Inside an oil-filled motor can, this part carries the rotor's front bearing, a 6202 (15 × 35 × 11 mm). It sits in a 90 mm bore in line with the stator, and the air gap is only 0.5 mm, so the bearing must run true to that bore. On the side away from the rotor it holds two run capacitors by M8 studs, 28 mm to either side of the axis. All the pump's oil, 1.5 L/min, passes it on the way forward, as do the capacitors' leads. An earth wire 1.8 mm thick arrives 42.5 mm from the axis and must end here, in sound contact with the can, which is of anodised aluminium but bare in this bore. Twelve a year are needed.

With a 0.5 mm air gap, concentricity decides the process. The shield is turned, and its rim and 35 mm bearing seat come from one chucking. It is aluminium 6061-T6, left bare, and 90.09 mm across. Shrunk into the 90 mm bore, it needs no screws, stays true and earths the can. But the shrink closes the bearing seat by 0.01 to 0.025 mm. Bored to 35.00 mm, the seat would then grip the outer ring, which has to slide in with the rotor; so it is bored to 35.03 mm, within 0.005 mm, before the shield goes into the can, and ends between 35.000 and 35.025 mm.

It is 16 mm thick: 11 mm for the bearing, and a 5 mm web with a 28 mm hole that backs the outer ring and clears the shaft. Two M8 threads take the capacitors. Between them, two 12 mm holes pass leads and oil; 25 cm³/s through 226 mm² is only 0.11 m/s, so the pump's suction hardly suffers. A 5 mm hole near the rim lets the earth wire through, and an M4 thread beside the bearing takes its terminal.

The model, in build123d:

```python
"""End shield. z runs forward from the can's rear end: the bearing's seat opens at 154, toward the rotor, and the capacitors stand on the face at 170."""

from collections import namedtuple
from math import cos, radians, sin, tan
from build123d import *

Z = Vector(0, 0, 1)
SIDES = (1, -1)
BASE = (Align.CENTER, Align.CENTER, Align.MIN)
SHRINK = 0.09  # where the hot tube is shrunk on the stator and on the end shield
SEAT_OVER = 0.03  # on the bearing's seat, within 0.005, bored before the shrink closes it by 0.01 to 0.025
LEAD = 0.5  # lead-in chamfer
LAND_LEAD = 0.4  # for seal lands, of which this part has none
M4 = (4, 0.7)
M8 = (8, 1.25)
Bearing = namedtuple("Bearing", "bore outside width")
B6202 = Bearing(15, 35, 11)
STATOR_D = 90
SHIELD = (154, 170)  # the motor's front end shield
SHIELD_EARTH_AT = (-18, -24)
BOND_WAY = (42.5, 225)  # radius and angle at which the earth wire arrives, along one of the stator's notches
CAPACITOR_X = 28


def polar(r, angle):
    return r * cos(radians(angle)), r * sin(radians(angle))


def at(point, z=Z, x=None):
    """A place whose z axis, and if given its x axis, point so."""
    return Location(Plane(origin=point, x_dir=x, z_dir=z))


Opening = namedtuple("Opening", "kind d at way depth through pitch run_out", defaults=(False, 0, 0))


def drilled(d, point, way, depth, through=False):
    return Opening("drill", d, Vector(point), way, depth, through)


def tapped(thread, point, way, depth, through=False, run_out=None):
    """run_out: how many pitches the drill goes past a blind thread."""
    return Opening("tap", thread[0], Vector(point), way, depth, through, thread[1], run_out or (3 if thread[0] < 12 else 2))


def tap_drill(hole):
    return round(hole.d - hole.pitch + 0.01, 1)


def pilot_depth(hole):
    return hole.depth + (0 if hole.through else hole.run_out * hole.pitch)


def drill(holes):
    """Cuts a table of holes in the part being built: tapped ones with their pilots, fits with their lead-ins."""
    for hole in holes:
        with Locations(at(hole.at, hole.way)):
            Cylinder(hole.d / 2, hole.depth, align=BASE, mode=Mode.SUBTRACT)
            if hole.kind == "tap" and not hole.through:
                Cylinder(tap_drill(hole) / 2, pilot_depth(hole), align=BASE, mode=Mode.SUBTRACT)
            if hole.kind in ("ream", "bore"):
                Cone(hole.d / 2 + LEAD, hole.d / 2 - LEAD, 2 * LEAD, align=BASE, mode=Mode.SUBTRACT)
            if hole.kind == "land":
                Cone(hole.d / 2 + LAND_LEAD, hole.d / 2 - LAND_LEAD, 2 * LAND_LEAD / tan(radians(30)), align=BASE, mode=Mode.SUBTRACT)


Profile = namedtuple("Profile", "outside inside")


def profile(outside, inside=None):
    """A half section about z, as (radius, z). Both sides are given rising, as (diameter, z) or (diameter, z, chamfer)."""
    inside = inside or [(0, outside[0][1]), (0, outside[-1][1])]
    loop = [*outside, *inside[::-1]]
    points = [Vector(p[0] / 2, p[1]) for p in loop]
    corners = [[here + (near - here).normalized() * p[2] for near in (points[k - 1], points[(k + 1) % len(loop)])] if len(p) > 2 else [here]
               for k, (p, here) in enumerate(zip(loop, points))]
    flat = lambda part: [(round(v.X, 4), round(v.Y, 4)) for corner in part for v in corner]
    return Profile(flat(corners[:len(outside)]), flat(corners[len(outside):])[::-1])


def turn(section, mode=Mode.ADD):
    with BuildSketch(Plane.XZ) as half:
        Polygon(*dict.fromkeys([*section.outside, *section.inside[::-1]]), align=None)
    revolve(half.sketch, Axis.Z, mode=mode)


END_SHIELD = profile([(STATOR_D + SHRINK, SHIELD[0], 1), (STATOR_D + SHRINK, SHIELD[1], LEAD)],
                     [(B6202.outside + SEAT_OVER, SHIELD[0], LEAD), (B6202.outside + SEAT_OVER, SHIELD[0] + B6202.width), (28, SHIELD[0] + B6202.width), (28, SHIELD[1], LEAD)])
END_SHIELD_HOLES = [h for s in SIDES for h in (tapped(M8, (s * CAPACITOR_X, 0, SHIELD[1]), -Z, SHIELD[1] - SHIELD[0], True),
                                               drilled(12, (0, s * 32, SHIELD[1]), -Z, SHIELD[1] - SHIELD[0], True))]
END_SHIELD_HOLES += [tapped(M4, (*SHIELD_EARTH_AT, SHIELD[1]), -Z, 10), drilled(5, (*polar(BOND_WAY[0] - 1.5, BOND_WAY[1]), SHIELD[1]), -Z, SHIELD[1] - SHIELD[0], True)]
section = END_SHIELD
holes = END_SHIELD_HOLES

with BuildPart() as part:
    turn(section)
    drill(holes)

result = part.part
```
